A small hose pump has its rotor in an open-topped chamber. This part covers it, keeps fingers out and keeps a loose pressure shoe down.

- Datum: the rotor's axis and the flat top of the pump head, which is 118 mm wide and reaches from 82 mm in front to 53 mm behind.
- Chamber: 60 mm wide, from 62 mm in front of the axis to 41 mm behind. The rotor turns 1.6 mm below the top face. The shoe lies 0.5 mm below it, from 58 to 8 mm in front of the axis.
- Four M3 threads: 50 mm either side, at 51 mm in front and 46.5 mm behind.
- A hand leans on it with 50 N; it must touch neither rotor nor shoe.
- Removed whenever a hose is changed; buffer splashes.
- 300 a year.

The hand load decides the thickness. Over the 60 mm chamber, a strip 60 mm wide and 4 mm thick sees 750 N mm / 160 mm³ = 4.7 MPa and bends 0.23 mm. At the free front edge only half that width helps, which gives about 0.47 mm. That is so close to the 0.5 mm above the shoe that it has to be tested.

The plate measures 112 x 109 mm, which keeps it 3 mm inside the head at each side. Its front edge lies 57 mm ahead of the axis and so covers all but the last millimetre of the shoe. A narrow slot stays open in front of the shoe, away from the rotor.

Four 3.4 mm holes and 3 mm corners complete it. Acrylic takes splashes of buffer and comes off the laser with smooth edges, so an opal sheet needs no other work.

CAD program (FreeCAD, mm):

```python
"""Pump lid."""

import FreeCAD as App
import Part
from FreeCAD import Vector

CLEAR_M3 = 3.4
LID_W, LID_FRONT, LID_BACK, LID_T = 112, -57, 52, 4
LID_SCREWS = [(x, y) for x in (-50, 50) for y in (-51, 46.5)]

lid = Part.makeBox(LID_W, LID_BACK - LID_FRONT, LID_T, Vector(-LID_W / 2, LID_FRONT, 0))
corners = [e for e in lid.Edges if e.BoundBox.ZLength > LID_T / 2]
lid = lid.makeFillet(3, corners)

holes = [Part.makeCylinder(CLEAR_M3 / 2, LID_T + 2, Vector(x, y, -1)) for x, y in LID_SCREWS]
lid = lid.cut(holes)

result = lid
Part.show(result)
```
